- Closes the dry end of a hydraulic cylinder that balances a robot arm, and passes the cylinder's pull on to a pivot eye.
- Datum: cylinder axis, and the barrel's end face.
- Barrel: end 93.96 mm outside, 80 mm bore. It must be centred. At 150 bar, oil on its far end presses it against this part with 28.7 kN.
- Four M12 tie rods, on a square of 84 mm, pull from the barrel's side.
- Eye: 42 mm thick and 120 mm wide. Its flat foot lies against the far side, 41 mm from the datum, with an M20 thread on the axis, 28 mm deep.
- The piston comes within 14 mm of the datum, and nothing may stand in its way.
- The room behind the piston must breathe through a filter with an M10 × 1 thread.
- Pull: 40 kN in fast strokes, 46 kN at the relief valve's 150 bar.
- Oil mist outside. 400 pieces a year.

Simple flat faces and a few holes call for a block, milled from S355: 110 mm square and 45 mm thick. Once both sides are faced, it is bored from the barrel's side.

A bore of 94 mm, 4 mm deep, centres the barrel. No seal is needed here, since this end holds only air.

One M20 screw on the axis joins the eye. Its head is sunk 20 mm, flush with the barrel's end, so the piston passes freely; 21 mm of metal remain under it. At 46 kN the screw sees 46,000 / 245 = 188 MPa.

The tie rods enter blind threads 34 mm deep. They carry the pull and the barrel's push, (46 + 28.7) / 4 = 18.7 kN each, and must be tightened beyond that to keep the barrel seated. They pull at the corners while the screw pulls in the middle. Across the weakest line, through the screw and the breather, the rods bend the block from 42 mm away, and the barrel pushes back from 28 mm on average: (37,400 × 42 − 14,400 × 28) / (67 × 41² / 6) = 62 MPa. Rods tightened to twice their load also press the barrel harder onto the block, with 51,800 N on each side of the line, and make it about (74,800 × 42 − 51,800 × 28) / (67 × 41² / 6) = 90 MPa, a quarter of the steel's yield.

The breather's hole is 32 mm off the axis, clear of the screw head and within the barrel's bore. It lies beside the eye's flat, 11 mm from it, which leaves room for a filter with a 13 mm hexagon.

The part in build123d (millimetres):

```python
"""Balancer cap. z = 0 is the centre of the pivot eye, and z runs toward the barrel, whose end face (the datum) lies at z = 126."""

from typing import NamedTuple
from build123d import *

LEAD = 1  # chamfer at the mouth of a seat
BREAK = 0.5  # on a cut edge that a hand meets
PITCH = {3: 0.5, 4: 0.7, 5: 0.8, 6: 1, 8: 1.25, 10: 1.5, 12: 1.75, 16: 2, 20: 2.5}
CLEAR = {3: 3.4, 4: 4.5, 5: 5.5, 6: 6.6, 8: 9, 10: 11, 12: 13.5, 16: 17.5, 20: 22}
TAP_DRILL = {3: 2.5, 4: 3.3, 5: 4.2, 6: 5, 8: 6.8, 10: 8.5, 12: 10.2, 16: 14, 20: 17.5}
SINK = {5: 10, 6: 11, 8: 14, 10: 18, 12: 20, 16: 26, 20: 33}  # counterbores


def level(z, x=0, y=0, way=1):
    """A face that looks up, or down."""
    return Plane((x, y, z), (1, 0, 0), (0, 0, way))


def corners(w, h):
    return [(w / 2, h / 2), (-w / 2, h / 2), (-w / 2, -h / 2), (w / 2, -h / 2)]


def spun(plane, profile):
    """A body of revolution about a plane's normal, from points (diameter, z)."""
    return plane * Solid.revolve(Face(Wire.make_polygon([(d / 2, 0, z) for d, z in profile])), 360, Axis.Z)


class Seat(NamedTuple):
    """A machined face or bore. The plane's normal points out of the metal; above is the stock over it, cored the hole that is there already."""

    plane: Plane
    d: float
    depth: float = 0
    cored: float = 0
    above: float = 0
    fit: bool = False

    def solids(self):
        mouth = [(self.d, -LEAD), (self.d + 2 * LEAD, 0)] if self.fit else [(self.d, self.above)]
        return [spun(self.plane, [(0, -self.depth), (self.d, -self.depth), *mouth, (0, self.above)])]


CONE = {118: 0.3, 140: 0.18, 180: 0}  # the height of a drill's point, in diameters


class Holes(NamedTuple):
    """Like holes. A tapped one has its thread to depth; sink is a counterbore or spot face (diameter, depth), cut from above."""

    plane: Plane
    spots: list
    d: float
    depth: float
    tap: bool = False
    through: bool = False
    sink: tuple = ()
    above: float = 0
    ream: bool = False
    fine: float = 0
    point: float = 140

    @property
    def pitch(self):
        return self.fine or PITCH[self.d]

    @property
    def drill(self):
        if self.ream:
            return self.d - (0.2 if self.d <= 13 else 0.5)
        return (self.d - self.fine if self.fine else TAP_DRILL[self.d]) if self.tap else self.d

    @property
    def drilled(self):
        return self.depth + (0 if self.through else 2 * self.pitch if self.tap else self.ream)

    def places(self, z=0):
        return [self.plane.location * Pos(x, y, z) for x, y in self.spots]

    def heads(self):
        """Where the heads of the screws bear."""
        return self.places(-self.sink[1] if self.sink else 0)

    def solids(self):
        tip = [(0, -self.drilled - CONE[self.point] * self.drill * (not self.through)), *[(self.drill, -self.drilled), (self.drill, -self.depth)] * (self.drilled > self.depth)]
        mouth = [(self.d, -self.sink[1]), (self.sink[0], -self.sink[1]), (self.sink[0], self.above)] if self.sink else [(self.d, self.above)]
        hole = spun(Plane.XY, [*tip, (self.d, -self.depth), *mouth, (0, self.above)])
        return [at * hole for at in self.places()]

    def threads(self):
        return [{"male": False, "d": self.d, "pitch": self.pitch, "from": list(a.position), "to": list(b.position)} for a, b in zip(self.places(), self.places(-self.depth))]


def clearance(plane, spots, size, depth, sunk=None, above=0):
    return Holes(plane, spots, CLEAR[size], depth, through=True, sink=() if sunk is None else (SINK[size], sunk), above=above)


def tapped(plane, spots, size, depth, through=False, **more):
    return Holes(plane, spots, size, depth, True, through, **more)


def machine(*features):
    """Takes the features off the part that is being built."""
    if features:
        add([solid for feature in features for solid in feature.solids()], mode=Mode.SUBTRACT)


BARREL_SEAT = 94
BLOCK_W = 110
CAP_Z = (85, 130)
HEAD_Z = (582, 665)
BARREL_Z = (CAP_Z[1] - 4, HEAD_Z[0] + 12)
TIE_SPOTS = corners(84, 84)
EYE_THREAD = 20
BREATHER = level(CAP_Z[0], 0, 32, -1)
CAP_MILLED = [
    Seat(level(CAP_Z[1]), BARREL_SEAT, CAP_Z[1] - BARREL_Z[0], fit=True),
    clearance(level(BARREL_Z[0]), [(0, 0)], EYE_THREAD, BARREL_Z[0] - CAP_Z[0], EYE_THREAD),
    Holes(BREATHER, [(0, 0)], 9, BARREL_Z[0] - CAP_Z[0], through=True),
    tapped(BREATHER, [(0, 0)], 10, 10, through=True, fine=1),
    tapped(level(CAP_Z[1]), TIE_SPOTS, 12, 34),
]


def block_plan(w, h):
    face = Face.make_rect(w, h)
    return face.chamfer_2d(LEAD, LEAD, face.vertices())


w = BLOCK_W
h = BLOCK_W
span = CAP_Z
features = CAP_MILLED

with BuildPart() as piece:
    with BuildSketch(Plane.XY.offset(span[0])):
        add(block_plan(w, h))
    extrude(amount=span[1] - span[0])
    chamfer(piece.faces().filter_by(Plane.XY).edges(), BREAK)
    machine(*features)

result = piece.part
```
